An aileron servo on a drone is screwed to a flat cover that closes a hole in the wing's lower skin. The cover needs something to screw into, and it must come off many times. This is the starboard one, 120 a year.

From the cover's centre, in mm:
- The cover is 53 along the span, 49 along the chord and 2 thick, flush with the outside of the skin. Its 2.2 x 6.5 tapping screws stand at ±22.5 and ±20.5.
- The skin is 1.1 thick, with 0.4 of gap round the cover.
- The servo's case, 35 along the span and 30 along the chord, stands on the cover. Its lugs take 43 along the chord. Case and arm together stay within ±24 along the span. All of it must lift out with the cover.
- The wing's inside height falls from about 25 ahead of the cover to 15 behind it.
- A stalled servo pulls its rod with 107 N along the chord.

The frame is a bonded ring with a step in it. The step, 53.4 x 49.4 mm, takes the cover and sets it flush. Outside it the ring grows to 63 x 59 mm, which gives a glued margin of about 4.6 mm round the hole in the skin.

Behind the cover the ring is 6 mm deep, enough for the 4.5 mm of screw that passes through. The pilots are 1.7 mm.

The opening is a cross: 48 x 34 mm for the servo's case and arm, and 36 x 45 mm for its lugs. That leaves solid corners just where the screws go, so the servo comes out with its cover.

The outer faces are trimmed to the inside of the wing, which curves and tapers, so this hand differs from the port one. Printing in PA12 gives that shape without a tool, and the nylon is tough enough for repeated screwing.

The part in FreeCAD (millimetres):

```python
"""Starboard wing servo frame. x runs inboard, y aft, z up; the origin lies on the servo's axis, at its arm. The cover's centre is at x -17.5, y 7.5, and its outer face at z -7."""

import math
import FreeCAD as App
import Part
from FreeCAD import Vector

BOND = 0.15  # epoxy line
SEAM = 0.4  # gap round covers
ROOT_CHORD, TAPER, ROOT_NOSE, NOSE_SWEEP = 290, 0.092, -81, 0.019
WING_FOIL = (0.15, 0.03)  # thickness and camber
LOWER_SKIN = 1.1
EDGE = 0.8
SKIN_BOND = 0.18
AILERON_X = 1000
FLAP_CHORD = 34
HINGE_Z = 2.8
HORN_X = 26
ROD_L = 58
COVER_X, COVER_Y, COVER_T, COVER_Z, COVER_INSET, FRAME_W = (-9, 44), (-17, 32), 2, -7, 4, 5


def cos(degrees):
    return math.cos(math.radians(degrees))


def spline_through(xs, ys, x):
    """The natural cubic spline through the points, at x."""
    h = [b - a for a, b in zip(xs, xs[1:])]
    lead, rest = [0], [0]
    for k in range(1, len(h)):
        pivot = 2 * (h[k - 1] + h[k]) - h[k - 1] * lead[-1]
        rest.append((6 * ((ys[k + 1] - ys[k]) / h[k] - (ys[k] - ys[k - 1]) / h[k - 1]) - h[k - 1] * rest[-1]) / pivot)
        lead.append(h[k] / pivot)
    bend = [0] * len(xs)
    for k in range(len(h) - 1, 0, -1):
        bend[k] = rest[k] - lead[k] * bend[k + 1]
    k = min(max(sum(v <= x for v in xs), 1), len(h)) - 1
    a, b = (xs[k + 1] - x) / h[k], (x - xs[k]) / h[k]
    return a * ys[k] + b * ys[k + 1] + ((a**3 - a) * bend[k] + (b**3 - b) * bend[k + 1]) * h[k] ** 2 / 6


def foil(chord, shape, side, inset=0):
    """One side of a four-digit aerofoil, nose to tail, moved in by inset; an inner line ends where it meets the bond line."""
    outer = []
    for k in range(25):
        s = (1 - math.cos(k * math.pi / 30)) / (1 - math.cos(0.8 * math.pi))
        half = 5 * shape[0] * (0.2969 * s**0.5 - 0.126 * s - 0.3516 * s**2 + 0.2843 * s**3 - 0.1036 * s**4)
        mean = shape[1] * (s * (0.8 - s) / 0.16 if s < 0.4 else (1 - s) * (s + 0.2) / 0.36)
        outer.append((s * chord, (mean + side * half) * chord + side * s * EDGE))
    points = []
    for k, (y, z) in enumerate(outer):
        a, b = outer[max(k - 1, 0)], outer[min(k + 1, 24)]
        along = Vector(b[0] - a[0], b[1] - a[1], 0) if k else Vector(0, side, 0)
        along.normalize()
        points.append((y + side * inset * along.y, z - side * inset * along.x))
    points[0] = (points[0][0], side * BOND / 2)
    if side * points[-1][1] < BOND / 2:
        while side * points[-2][1] < BOND:
            points.pop()
        (y0, z0), (y1, z1) = points[-2:]
        points[-1] = (y0 + (y1 - y0) * (z0 - side * BOND / 2) / (z0 - z1), side * BOND / 2)
    return points


def foil_height(chord, shape, side, y, inset=0):
    points = foil(chord, shape, side, inset)[2:]
    return spline_through([p[0] for p in points], [p[1] for p in points], y)


def foil_curve(points):
    curve = Part.BSplineCurve()
    curve.interpolate(Points=[Vector(0, *p) for p in points], Parameters=[float(k) for k in range(len(points))])
    return curve


def foil_wire(chord, shape, inset=0, drop=0):
    """A whole section across x, its nose at the origin; drop leaves off that many points at the tail."""
    upper, lower = (foil(chord, shape, side, inset)[: 25 - drop] for side in (1, -1))
    curve = foil_curve(upper[:0:-1] + [(upper[0][0], 0)] + lower[1:])
    return Part.Wire([curve.toShape(), Part.LineSegment(curve.EndPoint, curve.StartPoint).toShape()])


def chord_at(x):
    return ROOT_CHORD - TAPER * abs(x)


def nose_at(x):
    return ROOT_NOSE + NOSE_SWEEP * abs(x)


def wing_solid(stations, inset=0, drop=0):
    """A ruled body through the section at each x, in the wing's frame."""
    sections = [foil_wire(chord_at(x), WING_FOIL, inset, drop).translated(Vector(x, nose_at(x), 0)) for x in stations]
    return Part.makeLoft(sections, True, True)


def corners(size, middle=(0, 0)):
    return [(middle[0] + i * size[0] / 2, middle[1] + j * size[1] / 2) for j in (-1, 1) for i in (-1, 1)]


COVER_SIZE, COVER_MIDDLE = (COVER_X[1] - COVER_X[0], COVER_Y[1] - COVER_Y[0]), (sum(COVER_X) / 2, sum(COVER_Y) / 2)
COVER_SCREWS = corners([size - 2 * COVER_INSET for size in COVER_SIZE], COVER_MIDDLE)
PILOT = {2.2: 1.7, 2.9: 2.3}


def rounded_block(length, width, radius, z, height):
    """A block about the cover's middle, its upright edges rounded."""
    corner = Vector(COVER_MIDDLE[0] - length / 2, COVER_MIDDLE[1] - width / 2, z)
    block = Part.makeBox(length, width, height, corner)
    return block.makeFillet(radius, [e for e in block.Edges if e.BoundBox.ZLength > height / 2])


HINGE_SWEEP = math.degrees(math.atan(TAPER - NOSE_SWEEP))
AILERON_FLAT = App.Placement(
    Vector(AILERON_X, nose_at(AILERON_X) + chord_at(AILERON_X) - FLAP_CHORD / cos(HINGE_SWEEP), 0),
    App.Rotation(Vector(0, 0, 1), -HINGE_SWEEP),
)  # the hinge line in the wing's plan
AILERON = AILERON_FLAT * App.Placement(
    Vector(0, 0, HINGE_Z), App.Rotation(Vector(1, 0, 0), -math.degrees(math.asin(HINGE_Z / FLAP_CHORD)))
)


def wing_height(x, y, side, inset=0):
    return foil_height(chord_at(x), WING_FOIL, side, y - nose_at(x), inset)


def servo_place(hinge, underside):
    """The servo's axis, ROD_L ahead of a hinge, so that its cover lies flush; underside gives z from x and y."""
    spots = [hinge.multVec(Vector(HORN_X + COVER_MIDDLE[0], y - ROD_L, 0)) for y in (COVER_Y[0] + 7, COVER_Y[1] - 7)]
    a, b = [hinge.inverse().multVec(Vector(p.x, p.y, underside(p.x, p.y))) for p in spots]
    rise = (b.z - a.z) / (b.y - a.y)
    tilt = App.Rotation(Vector(1, 0, 0), math.degrees(math.atan(rise)))
    skin = App.Placement(Vector(HORN_X, -ROD_L, a.z - rise * (ROD_L + a.y)), tilt)
    return hinge * skin * App.Placement(Vector(0, 0, -COVER_Z), App.Rotation())


WING_SERVO = servo_place(AILERON, lambda x, y: wing_height(x, y, -1))


def servo_frame(room):
    """Bonded inside the skin; the cover lies in its rebate."""
    bottom = COVER_Z - 2
    frame = rounded_block(*[size + 2 * FRAME_W for size in COVER_SIZE], 6, bottom, 10)
    frame = frame.cut(rounded_block(COVER_SIZE[0] - 5, COVER_SIZE[1] - 15, 2, bottom - 1, 12))
    frame = frame.cut(rounded_block(COVER_SIZE[0] - 17, COVER_SIZE[1] - 4, 2, bottom - 1, 12))
    for x, y in COVER_SCREWS:
        frame = frame.cut(Part.makeCylinder(PILOT[2.2] / 2, 12, Vector(x, y, bottom - 1)))
    frame = frame.cut(rounded_block(*[size + SEAM for size in COVER_SIZE], 3, COVER_Z + COVER_T - 5, 5))
    return frame.common(room)


def aileron_bay():
    return wing_solid([AILERON_X - 40, AILERON_X + 120], LOWER_SKIN + SKIN_BOND, 1)


def make_port_wing_servo_frame():
    return servo_frame(aileron_bay().transformed(WING_SERVO.inverse().toMatrix()))


part = make_port_wing_servo_frame()

result = part.mirror(Vector(0, 0, 0), Vector(1, 0, 0))
Part.show(result)
```
